Each tail servo in a robot fish hangs by its two ears beside an upright wall. We need the piece that joins one ear to that wall. A fish has three such servos, so 30 pieces a year.

Datum: the ear's underside, and the wall's face.

- The ear is 2.5 thick and rests on your piece. Its two holes are for M3, 6 and 16 from the wall, on one line.
- The wall has one M3 thread, 8 below the ear's underside, on the same line.
- Along the servo, its case starts 4.5 from that line on one side. The room ends 4.3 from it on the other.

The servo stalls at 1.5 N m and its ears' hole lines are 49.5 apart, so each ear pushes or pulls square to the wall with 30 N. The space is dry.

Two faces at a right angle, thirty times a year: that is a slice of aluminium angle. I saw it 7.5 wide from a 20 x 12 x 4 section, which leaves 0.8 mm to the servo's case and about 0.6 mm to the end of the room.

The long leg lies under the ear and has two M3 threads through its 4 mm, so no loose nuts are needed in a closed room. The short leg lies on the wall with one 3.4 mm hole, 8 below the ear.

When the ear pulls, the bracket pries on its lower edge, 12 down. The screw then sees 30 x 12 / 4 = 90 N. The weakest section is at that hole: 30 x 8 = 240 N mm on 4.1 x 4 mm gives 22 MPa, far below what 6061-T6 bears.

The model, in build123d:

```python
"""Servo bracket. y runs out from the wall's face, z down from the ear's underside, and x = 0 is the line of the holes."""

from build123d import *

CLEAR = {1.6: 1.8, 2: 2.4, 3: 3.4, 4: 4.5}
WEB_Y = 11  # the wall's face, measured from the servo's middle, as EAR_Y is
EAR_Y = (-5, 5)
BRACKET_W, BRACKET_LEG, BRACKET_FOOT, BRACKET_T, BRACKET_HOLE = 7.5, 20, 12, 4, 8
PY = (0, 1, 0)
PZ = (0, 0, 1)
UP = (Align.CENTER, Align.CENTER, Align.MIN)


def facing(at, z_dir, x_dir=None):
    """The place of a piece whose z points along z_dir."""
    return Plane(origin=at, x_dir=x_dir, z_dir=z_dir).location


def drilled(places, way, d, depth):
    """Holes from these points along way."""
    for at in places:
        with Locations(facing(at, way)):
            Cylinder(d / 2, depth, align=UP, mode=Mode.SUBTRACT)


with BuildPart() as part:
    Box(BRACKET_W, BRACKET_LEG, BRACKET_T, align=(Align.CENTER, Align.MIN, Align.MIN))
    Box(BRACKET_W, BRACKET_T, BRACKET_FOOT, align=(Align.CENTER, Align.MIN, Align.MIN))
    drilled([(0, WEB_Y - y, 0) for y in EAR_Y], PZ, 3, BRACKET_T)
    drilled([(0, 0, BRACKET_HOLE)], PY, CLEAR[3], BRACKET_T)

result = part.part
```
